This base carries an encoder's lamp and circuit board and encloses its glass disc, at up to 100 °C. Heights count from its seat on the motor housing, in a 52 mm recess 1.5 mm deep. A bearing clamp, 40 mm across and 1 mm thick, lies on that seat; its three screw heads, 5 mm wide, reach 3.1 mm on a 34 mm circle at 60, 180 and 300°. M2 threads wait on a 45 mm circle at the same angles. A 12 mm hub turns in the centre, carrying the 38 mm disc from 8.65 to 9.65 mm. It stands on a shim ring, 14 mm across and 0.5 mm thick, which is picked for each motor and goes in through the base, after it. The board's underside belongs at 11.2 mm; it is 1.6 mm thick, with 2.05 mm dowel holes on the 45 mm circle at 120 and 240°. The lamp, with a 5.4 mm rim and 5 mm high, shines up at radius 16 mm at 90°, and its two leads rise at 20.8 mm. Above the recess, a gasket leaves 50.4 mm. Quantity: 30,000 yearly.

Lamp and board must keep their places relative to the disc when hot, so I mould the base in PPS with 40% glass, which hardly creeps at 100 °C. Only the foot needs a closer fit than moulding gives. It is turned to 51.9 mm and centres the base in its recess.

The base is a cup 49.6 mm across with a 1.8 mm wall. Its underside is relieved by 1.4 mm over the bearing clamp, and three 5.6 mm holes let the screw heads through the floor.

Three posts rise to 11.2 mm with clear holes down their length. One M2 screw in each then holds board and base to the housing together. Two moulded dowels, 2 mm thick, fix the board's position.

The lamp stands in a ring-shaped nest on the floor, at a height of 3 mm, so its top is at 8 mm, 0.65 mm under the disc. A shallow trench takes its leads outward, past the disc's edge. The 14.5 mm centre hole clears the hub by 1.25 mm. Its size comes from the shim ring, which is 14 mm across and must pass through it. A 14 mm hole would clear the hub too, but leave the ring no play; 14.5 mm gives it 0.25 mm all round.

The part in build123d (millimetres):

```python
"""Encoder base. Carries lamp and board and shuts the code disc in; origin on its seat in the motor housing."""

import math
from build123d import *

MOULDED_PLAY = 0.1
LEAD_IN = 0.3
BOARD_T = 1.6
BASE_SEAT_D = 52
POST_ANGLES, RETAINER_PCD, POST_PCD = (60, 180, 300), 34, 45
BASE_OD, BASE_WALL, BASE_H, BASE_FOOT, BASE_FLOOR, BASE_HOLE, POST_D = 49.6, 1.8, 11.2, 1.4, 3, 14.5, 4.4  # the hole passes the 14 mm shim ring
BASE_RECESS_D, BASE_HEAD_HOLE, NEST_T, TRENCH_W, TRENCH_H = 40.8, 5.6, 1.2, 3.6, 0.6
BASE_FOOT_D = BASE_SEAT_D - 0.1  # turned after moulding, as it centres the reading head
DOWEL_ANGLES = (120, 240)
DOWEL_D = 2
DOWEL_POST_D = 3
LAMP_ANGLE = 90
LAMP_RIM_D = 5.4
LAMP_LEAD_AT = 20.8
LAMP_LEAD = 0.45
BOARD_SCREW_HOLE = 2.2
TRACK_R = 16
CAP_R = 0.8
MOULD_DRAFT = 0.6


def polar(r, angle):
    return r * math.cos(math.radians(angle)), r * math.sin(math.radians(angle))


def tan(angle):
    return math.tan(math.radians(angle))


def on_circle(diameter, angles):
    return [polar(diameter / 2, a) for a in angles]


def cored(d, length):
    """A moulded hole from z = 0 upward, opening out by the draft."""
    with BuildPart() as hole:
        Cone(d / 2, d / 2 + length * tan(MOULD_DRAFT), length, align=(Align.CENTER, Align.CENTER, Align.MIN))
    return hole.part


def upward(z, points):
    """Places on the plane z, turned over: what is drawn upward runs down from there."""
    return [Pos(x, y, z) * Rot(180, 0, 0) for x, y in points]


def ring(outside, bore, length, lead_in=0):
    with BuildPart() as part:
        with BuildSketch():
            Circle(outside / 2)
            Circle(bore / 2, mode=Mode.SUBTRACT)
        extrude(amount=length)
        if lead_in:
            chamfer(part.edges().filter_by(GeomType.CIRCLE), lead_in)
    return part.part


posts, dowels = on_circle(POST_PCD, POST_ANGLES), on_circle(POST_PCD, DOWEL_ANGLES)
lamp, nest = Rot(0, 0, LAMP_ANGLE) * Pos(TRACK_R, 0, BASE_FLOOR), LAMP_RIM_D + MOULDED_PLAY
with BuildPart() as base:
    Cylinder(BASE_FOOT_D / 2, BASE_FOOT, align=(Align.CENTER, Align.CENTER, Align.MIN))
    with BuildSketch(Plane.XY.offset(BASE_FOOT)):
        Circle(BASE_OD / 2)
    extrude(amount=BASE_H - BASE_FOOT, taper=MOULD_DRAFT)
    with BuildPart(mode=Mode.SUBTRACT) as room:
        with Locations((0, 0, BASE_FLOOR)):
            add(cored(BASE_OD - 2 * BASE_WALL, BASE_H))
        for points, d in ((posts, POST_D), (dowels, DOWEL_POST_D)):
            with Locations(*upward(BASE_FLOOR + BASE_H, points)):
                add(cored(d, BASE_H), mode=Mode.SUBTRACT)
        fillet(room.edges().group_by(Axis.Z)[0], CAP_R)
    with Locations(*[(x, y, BASE_H) for x, y in dowels]):
        Cylinder(DOWEL_D / 2, BOARD_T + LEAD_IN, align=(Align.CENTER, Align.CENTER, Align.MIN))
    chamfer(base.edges().group_by(Axis.Z)[-1], LEAD_IN)
    Cylinder(BASE_RECESS_D / 2, 2 * BASE_FOOT, mode=Mode.SUBTRACT)
    with Locations(lamp):  # nest of the lamp
        add(ring(nest + 2 * NEST_T, nest, NEST_T))
    with Locations(lamp * Pos(-LAMP_LEAD, 0, -TRENCH_H)):  # trench for its leads
        Box(LAMP_LEAD_AT - TRACK_R + 2 * LAMP_LEAD, TRENCH_W, TRENCH_H + NEST_T, align=(Align.MIN, Align.CENTER, Align.MIN), mode=Mode.SUBTRACT)
    Hole(BASE_HOLE / 2)
    with Locations(*on_circle(RETAINER_PCD, POST_ANGLES)):
        Hole(BASE_HEAD_HOLE / 2)
    with Locations(*posts):
        add(cored(BOARD_SCREW_HOLE, BASE_H), mode=Mode.SUBTRACT)

result = base.part
```
